A coreless motor in a toy quadcopter gives up to 0.88 mN·m at 37,000 rpm and needs its driving gear, 200,000 a year. The motor's shaft is 1 mm across, knurled to 1.07 mm, and stands 4 mm out of the front face; measured from that face, the driven acetal gear lies between 1.5 and 3.3 mm, with 52 teeth of module 0.3, 20° pressure angle and a profile shift of −0.3, on an axis 9.6 mm away. The motor is dropped into its housing with this part already fitted, through a 5 mm hole.

The centre distance sets the teeth: 2 × 9.6 / 0.3 = 64 in all, less 52 leaves 12. At 20°, twelve standard teeth would be undercut at the root, which takes a shift of just under 0.3 to avoid. I use +0.3, which also matches the gear's −0.3 and keeps the centres. The tip circle comes to 4.4 mm and passes the 5 mm hole.

The tooth force is 0.88 / 1.8 = 0.49 N, a few MPa at the root, so moulded nylon carries it, and it runs quietly against acetal. It is 2.8 mm wide, 1 mm more than the gear, so small errors in pressing it on don't cost contact.

The bore is 0.98 mm. The knurl's ridges bite into it without stretching the plastic much, and almost 1 mm of material is left under the teeth. Teeth and bore are formed in the same half of the mould, so they run true.

The part in CadQuery (millimetres):

```python
"""Pinion. z = 0 is its outer end, 3.7 mm from the motor's front face; z runs toward the motor."""

import math
import cadquery as cq

KNURL_PRESS = 0.02
LEAD_IN = 0.3
MODULE = 0.3
PINION_TEETH = 12
SHIFT = 0.3
BACKLASH = 0.08
DEDENDUM = 1.4
PINION_W = 2.8
MOTOR_SHAFT_D = 1


def polar(radius, degrees):
    return radius * math.cos(math.radians(degrees)), radius * math.sin(math.radians(degrees))


def gear_outline(teeth, shift):
    """Involute teeth of 20 degrees; the first stands on +x."""
    pitch, pressure = MODULE * teeth / 2, math.radians(20)
    base, root, tip = pitch * math.cos(pressure), pitch + MODULE * (shift - DEDENDUM), pitch + MODULE * (shift + 1)
    half = (MODULE * (math.pi / 2 + 2 * shift * math.tan(pressure)) - BACKLASH / 2) / (2 * pitch) + math.tan(pressure) - pressure

    def flank(radius, tooth, side):
        roll = math.acos(min(base / radius, 1))
        return polar(radius, 360 * tooth / teeth + side * math.degrees(half - math.tan(roll) + roll))

    start = max(root, base)
    middle = (start + tip) / 2
    outline = cq.Workplane("XY").moveTo(*flank(root, 0, -1))
    for k in range(teeth):
        if start > root:
            outline = outline.lineTo(*flank(start, k, -1))
        outline = (
            outline.threePointArc(flank(middle, k, -1), flank(tip, k, -1))
            .lineTo(*flank(tip, k, 1))
            .threePointArc(flank(middle, k, 1), flank(start, k, 1))
        )
        if start > root:
            outline = outline.lineTo(*flank(root, k, 1))
        outline = outline.lineTo(*flank(root, k + 1, -1))
    return outline.close()


teeth, bore = gear_outline(PINION_TEETH, SHIFT), (MOTOR_SHAFT_D - KNURL_PRESS) / 2
shaft_hole = (
    cq.Workplane("XZ")
    .polyline([(0, 0), (bore, 0), (bore, PINION_W - LEAD_IN), (bore + 0.15, PINION_W), (0, PINION_W)])
    .close()
    .revolve(360, (0, 0, 0), (0, 1, 0))
)

result = teeth.extrude(PINION_W).cut(shaft_hole)
```
